An outer shell is needed for the left hip unit of a walking aid. It hides and protects a spring mechanism and carries none of its load. It is the face that people see.

Datum: hip axis in the unit's back face; X to the tail, Y up, Z away from the body.
- The base's teardrop rim lies at Z 10.5, about X -48 to 104 and Y -41 to 45, with a lip 1.5 mm high inside it.
- Base towers end at Z 5, at (14, 34), (33, -22.8), (87, 6.5) and (87, -5.6). Screws of 2.9 mm come through them to Z 12.5.
- The arm is 16 mm wide. Its top face, at Z 10, sweeps from 120 to 295 degrees, counted from X toward Y to the arm's middle.
- Inside, the mechanism reaches Z 22.7 up to X 39, and Z 21.8 from there to X 73.3.
- A loose M4 nut at X 77.5 to 80.7, top corner at Z 17, must not lift.
- A neck 7.5 mm across turns at Z 13 through the tail's end.
- Nothing beyond Z 40. 20,000 a year.

The shell carries no working load and is the face that people see, so it is moulded in ABS, which takes paint well. The wall is about 2 mm and the mould parts at the rim.

A skirt rises from the rim to a raised panel, 32.5 mm high at the hip axis and falling toward the tail. That clears the mechanism.

Four 6 mm bosses reach down to the base's towers. The screws come from behind, so none shows, and they reach 7.5 mm into tapered pilot holes. Holes that ended at Z 17 would be deep enough for the screws, but would leave 5 to 6 mm of solid plastic, the 2 mm face included, which would sink there and show through the paint. So the holes run on to 2 mm from the outer face, with their ends following its slope. The ring of plastic round each hole is still as thick as the face, so a groove 0.6 mm deep and about 1 mm wide also runs round each boss's root, on the inside of the face, and leaves 1.4 mm there.

A slim blade ends at Z 17.3, 0.3 mm above the nut's corner, and keeps the nut in its pocket without pressing on it. A round peg would be 2.7 mm thick at its root, and the face would sink there too. The blade is 1.2 mm thick at its root and runs along the nut's corner.

The rim is notched up to Z 11.2 along the arm's sweep, which leaves the arm 1.2 mm. The tail's end has a 7.9 mm opening for the neck, open toward the base so that the cover can be fitted last.

The part in CadQuery (millimetres):

```python
"""Left cover."""

from math import cos, dist, radians, sin, tan
import cadquery as cq

HIP_EXTENSION, HIP_FLEXION = 50, 125  # degrees backward and forward from the upright thigh
POD_RIM = [(104, 8), (82, 19), (60, 29), (40, 37), (20, 43), (-4, 45), (-26, 42), (-42, 31), (-48, 13), (-47, -4),
           (-37, -18), (-25, -30), (-10, -39), (8, -41), (25, -36), (42, -27), (60, -18), (82, -14), (104, -8)]
PANEL_FOOT = [(104, 5), (82, 11), (60, 19), (40, 24), (20, 27), (-1, 29), (-18, 29), (-29, 22), (-34, 10), (-31, -3),
              (-23, -12), (-13, -17), (-2, -21), (11, -25), (25, -24), (42, -17), (60, -11), (82, -8), (104, -5)]
PANEL_TOP = [(104, 2.5), (82, 7), (60, 14), (40, 20), (20, 23), (0, 25), (-14, 25), (-23, 20), (-27, 10), (-25, 0),
             (-19, -7), (-11, -12), (-2, -16), (10, -19), (24, -17), (42, -10), (60, -5), (82, -3), (104, -2.5)]
TAIL_X = POD_RIM[0][0]
PART_Z, RIM_Z = 10.5, 12.5
FOOT_Z, FOOT_FALL, TOP_Z, TOP_FALL = 27.5, 0.08, 32.5, 0.115  # height at the axis, and its fall along the tail
POD_WALL = 2
TAIL_SCREWS = [(87, 6.5), (87, -5.6)]
FRONT_SCREWS = [(14, 34), (33, -22.8)]
HUB_Z, WASHER_T = 4, 0.5
FLANGE_T = 1.5
ARM_T = 4
CAM_T = 6
SLOT_PLAY = 1.2
ARM_Z = HUB_Z + WASHER_T + FLANGE_T + ARM_T / 2
AXIS_Z = ARM_Z + ARM_T / 2 + CAM_T / 2  # cam, roller, spring and preload screw
NUT_X = 77.5
NUT_H = 3.2
BOSS_D = 6
PILOT_D = 2.3
TOWER_Z = 5
GROOVE_D, GROOVE_DEPTH = 8.5, 0.6  # round each boss's root, against sink marks
NECK_HOLE = 7.9
ARM_W = 16
ARM_UPRIGHT = 245  # the arm's direction in the pod with the thigh upright


def polar(r, angle):
    return r * cos(radians(angle)), r * sin(radians(angle))


def post(d, z0, z1, draft=0.5):
    """A drafted round post from z0 to z1, d across at z1. A negative draft gives a core pin."""
    h = abs(z1 - z0)
    return cq.Solid.makeCone(d / 2 + h * tan(radians(draft)), d / 2, h, cq.Vector(0, 0, z0), cq.Vector(0, 0, z1 - z0))


def rib(x0, x1, y0, y1, z0, z1, draft=0.5):
    """A drafted block from z0 to z1, with the given sizes at z1."""
    spread = 2 * abs(z1 - z0) * tan(radians(draft))
    return (
        cq.Workplane("XY", origin=((x0 + x1) / 2, (y0 + y1) / 2, z0))
        .rect(abs(x1 - x0) + spread, abs(y1 - y0) + spread)
        .extrude(z1 - z0, taper=draft)
    )


def inset(points, by, tail):
    """A pod contour moved inward. Its open end stands at tail."""
    out = []
    for k, (x, y) in enumerate(points):
        way = (cq.Vector(points[min(k + 1, len(points) - 1)]) - cq.Vector(points[max(k - 1, 0)])).normalized()
        out.append((x - way.y * by, y + way.x * by))
    return [(tail, out[0][1]), *out[1:-1], (tail, out[-1][1])]


def blend(a, b, t):
    return [(p[0] + (q[0] - p[0]) * t, p[1] + (q[1] - p[1]) * t) for p, q in zip(a, b)]


def contour(points, z, fall=0):
    """A section of the pod, z high at the hip axis and falling toward the tail."""
    middle = blend(POD_RIM, PANEL_FOOT, 0.5)
    run = [0.0]
    for a, b in zip(middle, middle[1:]):
        run.append(run[-1] + dist(a, b))
    spots = [cq.Vector(x, y, z - fall * x) for x, y in points]
    return cq.Wire.assembleEdges([cq.Edge.makeSpline(spots, parameters=run), cq.Edge.makeLine(spots[-1], spots[0])])


def cover_body(wall=0):
    """Rim, skirt and raised panel as one solid; with a wall, the room inside."""
    def section(points, z, fall, inward, down):
        return contour(inset(points, inward * wall, TAIL_X - wall - (z - fall * TAIL_X - down * wall - PART_Z) / 30), z - down * wall, fall)
    edge = inset(POD_RIM, 0.15, TAIL_X)
    rim = [section(POD_RIM, PART_Z, 0, 0.85, 0.5), section(edge, RIM_Z, 0, 0.85, 0.2)]
    skirt = [rim[1], section(blend(edge, PANEL_FOOT, 0.45), RIM_Z + 0.52 * (FOOT_Z - RIM_Z), 0.52 * FOOT_FALL, 0.75, 0.65),
             section(PANEL_FOOT, FOOT_Z, FOOT_FALL, 0.75, 0.7)]
    panel = [skirt[2], *(section(blend(PANEL_FOOT, PANEL_TOP, t), FOOT_Z + h * (TOP_Z - FOOT_Z), FOOT_FALL + h * (TOP_FALL - FOOT_FALL), inward, down)
                         for t, h, inward, down in ((0.1, 0.42, 0.8, 0.7), (0.45, 0.82, 0.6, 0.9), (1, 1, 0.3, 1)))]
    return (
        cq.Workplane(obj=cq.Solid.makeLoft(rim))
        .union(cq.Workplane(obj=cq.Solid.makeLoft(skirt)))
        .union(cq.Workplane(obj=cq.Solid.makeLoft(panel)))
    )


def arm_angle(flexion):
    return ARM_UPRIGHT - flexion


COVER_SCREWS = [*FRONT_SCREWS, *TAIL_SCREWS]


def at_screws(solid):
    """The solid repeated at the four screws."""
    return cq.Workplane(obj=cq.Compound.makeCompound([solid.moved(cq.Location((x, y, 0))) for x, y in COVER_SCREWS]))


def below_face(wall):
    """The room up to that wall's thickness from the outer face, and down past the rim."""
    return cover_body(wall).union(rib(-60, TAIL_X, -50, 50, 0, PART_Z, 0))


def screw_cores(d, wall):
    """Core pins at the four screws, d across at the towers. Their ends leave that wall and follow the face's slope."""
    return at_screws(post(d, TOP_Z, TOWER_Z, -0.5)).intersect(below_face(wall))


def cover_bosses():
    """Four screw bosses, and a thin blade that keeps the preload nut down"""
    blade = rib(NUT_X, NUT_X + NUT_H, -0.55, 0.55, TOP_Z, AXIS_Z + 4.3)
    return (
        at_screws(post(BOSS_D, TOP_Z, TOWER_Z))
        .union(blade)
        .intersect(below_face(POD_WALL / 2))
        .cut(screw_cores(PILOT_D + 0.15, POD_WALL))
    )


def arm_sweep():
    """The sector that the arm passes through, in the pod's plan."""
    a, b, clear = arm_angle(HIP_FLEXION), arm_angle(-HIP_EXTENSION), ARM_W / 2 + 1.5

    def edge(angle, side, r):
        return (cq.Vector(polar(r, angle)) + cq.Vector(polar(clear, angle + 90 * side))).toTuple()[:2]

    return [edge(a, -1, 25), edge(a, -1, 70), *(polar(90, a + (b - a) * t) for t in (1 / 3, 2 / 3)), edge(b, 1, 70), edge(b, 1, 25)]


def rim_notches():
    """The arm's way under the cover's rim, and the neck's through the tail's end"""
    neck = (
        cq.Workplane("YZ", origin=(TAIL_X - 2 * POD_WALL, 0, AXIS_Z))
        .circle(NECK_HOLE / 2)
        .extrude(3 * POD_WALL)
        .moveTo(0, -1.5)
        .rect(NECK_HOLE, 3)
        .extrude(3 * POD_WALL)
    )
    arm = (
        cq.Workplane("XY", origin=(0, 0, ARM_Z + ARM_T / 2 + SLOT_PLAY))
        .polyline(arm_sweep())
        .close()
        .extrude(-2 * SLOT_PLAY)
    )
    return neck.union(arm)


def make_left_cover():
    grooves = screw_cores(GROOVE_D, POD_WALL - GROOVE_DEPTH)  # the bosses fill their middles
    return (
        cover_body()
        .cut(cover_body(POD_WALL))
        .cut(rim_notches())
        .cut(grooves)
        .union(cover_bosses())
    )


result = make_left_cover()
```
